Each tooth of a twelve-tooth motor stator needs a former that is wound on its own and then pushed on from outside. The tooth is 4.00 mm wide, its shoe ends at radius 15.6, and the stack is 52.5 long within 0.35; the yoke that follows has a flat at radius 24.8 in front of the tooth and a round bore of radius 25.2 beside it. The coil has 49 turns of wire 0.63 over its enamel, on paper 0.13 thick that insulates it from the iron. Two 0.8 pins, 5.4 long with an anchor groove, end the wire; they enter a circuit board at radius 25.1, 2.6 either side of the tooth's middle, whose underside lies 32.8 from the stack's middle. Neighbouring coils stand at 30°. The winding reaches 120 °C and is potted in resin. Yearly need: 240,000.

Slot room is scarce, so the bobbin has no walls along the tooth's sides: the paper insulates there. Two flanges, 0.95 thick, are joined only by bridges of 1.2 across the ends of the stack. Between them 7.2 mm remains, enough for 11 turns a layer.

The first five of six nested layers reach 2.05 + 0.13 + 0.63 + 4 x 0.546 = 4.99 from the tooth's middle, so the outer flange is 10 wide and backs these five. Its edges follow the yoke's bore with 0.05 play. The inner flange is 8.3 wide, the most that the 30° pitch allows.

It is moulded in flame-retardant PBT-GF30, which stands the heat, round the two pins. They sit 2.4 deep in a block beyond the stack's end. A nib 1.3 high carries the board. The window for the tooth is 4.1 wide and opens by 0.5° a side toward the axis, which eases it onto the tooth.

CAD program (FreeCAD, mm):

```python
"""Bobbin."""

import FreeCAD as App
import Part
from FreeCAD import Vector
from math import radians, tan

SHEET_T, SHEETS, TEETH = 0.35, 150, 12  # a sheet with its varnish; the stack is built to length within one sheet, whatever their number
STACK_L = SHEET_T * SHEETS
TOOTH_W = 4
SHOE_TOP = 15.6
YOKE_FLAT = 24.8
YOKE_BORE, BOBBIN_W = 50.4, 10  # the yoke is round behind the slots, and the bobbin's outer flange follows it
BOBBIN_WALL = 0.95
TUBE_WALL = 1.2
BOBBIN_PLAY = 0.05
STACK_PLAY = 0.35
BOBBIN_DRAFT = 0.5
BOBBIN_IN, BOBBIN_OUT, BOBBIN_END = SHOE_TOP + BOBBIN_PLAY, YOKE_FLAT - BOBBIN_PLAY, 31.5
TUBE_W, WINDOW_L = TOOTH_W + 2 * BOBBIN_PLAY, STACK_L + 2 * STACK_PLAY
TUBE_L = WINDOW_L + 2 * TUBE_WALL
SLOT_GAP = 0.05  # between a coil's paper and the middle of its slot
BLOCK_OUT, BLOCK_H, BLOCK_W, NIB_H, NIB_W = 26.4, 3.6, 8.4, 1.3, 2
PIN_D, PIN_L, PIN_IN, PIN_R, PIN_PITCH, PIN_NECK_D, PIN_NECK_AT, PIN_NECK_L = 0.8, 5.4, 2.4, 25.1, 5.2, 0.55, 0.6, 0.8


def drafted(x1, x2, z1, z2, amount, angle, y=0.0):
    """A rectangle extruded along y with draft: it narrows as it leaves its plane."""
    d = amount * tan(radians(angle))
    return Part.makeWedge(x1, y, z1, z1 + d, x1 + d, x2, y + amount, z2, z2 - d, x2 - d)


def slot_room(x):
    """The width that a wrapped coil may take at the distance x from the axis."""
    return 2 * (x * tan(radians(180 / TEETH)) - SLOT_GAP)


WINDING_IN, WINDING_OUT = BOBBIN_IN + BOBBIN_WALL, BOBBIN_OUT - BOBBIN_WALL
BOBBIN_PINS = [(PIN_R, side * PIN_PITCH / 2, BOBBIN_END) for side in (-1, 1)]


def bobbin_body():
    """x runs out along the tooth from the motor's axis, z along the stack from its middle."""
    inner = drafted(BOBBIN_IN, WINDING_IN, -BOBBIN_END, BOBBIN_END, slot_room(BOBBIN_IN) / 2, BOBBIN_DRAFT)
    outer = drafted(WINDING_OUT, BOBBIN_OUT, -BOBBIN_END, BOBBIN_END, BOBBIN_W / 2, BOBBIN_DRAFT)
    outer = outer.common(Part.makeCylinder(YOKE_BORE / 2 - BOBBIN_PLAY, 4 * BOBBIN_END, Vector(0, 0, -2 * BOBBIN_END)))
    # the tube's ends reach into the middle of both flanges
    tube = drafted(BOBBIN_IN + BOBBIN_WALL / 2, BOBBIN_OUT - BOBBIN_WALL / 2, -TUBE_L / 2, TUBE_L / 2, TUBE_W / 2, BOBBIN_DRAFT)
    block = drafted(WINDING_OUT, BLOCK_OUT, BOBBIN_END - BLOCK_H, BOBBIN_END, BLOCK_W / 2, BOBBIN_DRAFT)  # holds the pins
    half = inner.multiFuse([outer, tube, block]).removeSplitter()
    body = half.fuse(half.mirror(Vector(0, 0, 0), Vector(0, 1, 0))).removeSplitter()
    nib = Part.makeBox(NIB_W, NIB_W, NIB_H + 0.1, Vector(PIN_R - NIB_W / 2, -NIB_W / 2, BOBBIN_END - 0.1))  # carries the ring board
    return body.fuse(nib).removeSplitter()


def tooth_window():
    window = drafted(-TUBE_W / 2, TUBE_W / 2, -WINDOW_L / 2, WINDOW_L / 2, BOBBIN_OUT - BOBBIN_IN, -BOBBIN_DRAFT, -BOBBIN_OUT)
    return window.rotated(Vector(0, 0, 0), Vector(0, 0, 1), 90)


def make_coil_pin():
    """Its neck anchors it in the bobbin, which is moulded round it."""
    pin = Part.makeCylinder(PIN_D / 2, PIN_L)
    neck_at = Vector(0, 0, PIN_NECK_AT)
    ring = Part.makeCylinder(PIN_D, PIN_NECK_L, neck_at).cut(Part.makeCylinder(PIN_NECK_D / 2, PIN_NECK_L, neck_at))
    return pin.cut(ring)


bobbin = bobbin_body().cut(tooth_window())
for x, y, z in BOBBIN_PINS:
    bobbin = bobbin.cut(make_coil_pin().translated(Vector(x, y, z - PIN_IN)))

result = bobbin.removeSplitter()
Part.show(result)
```
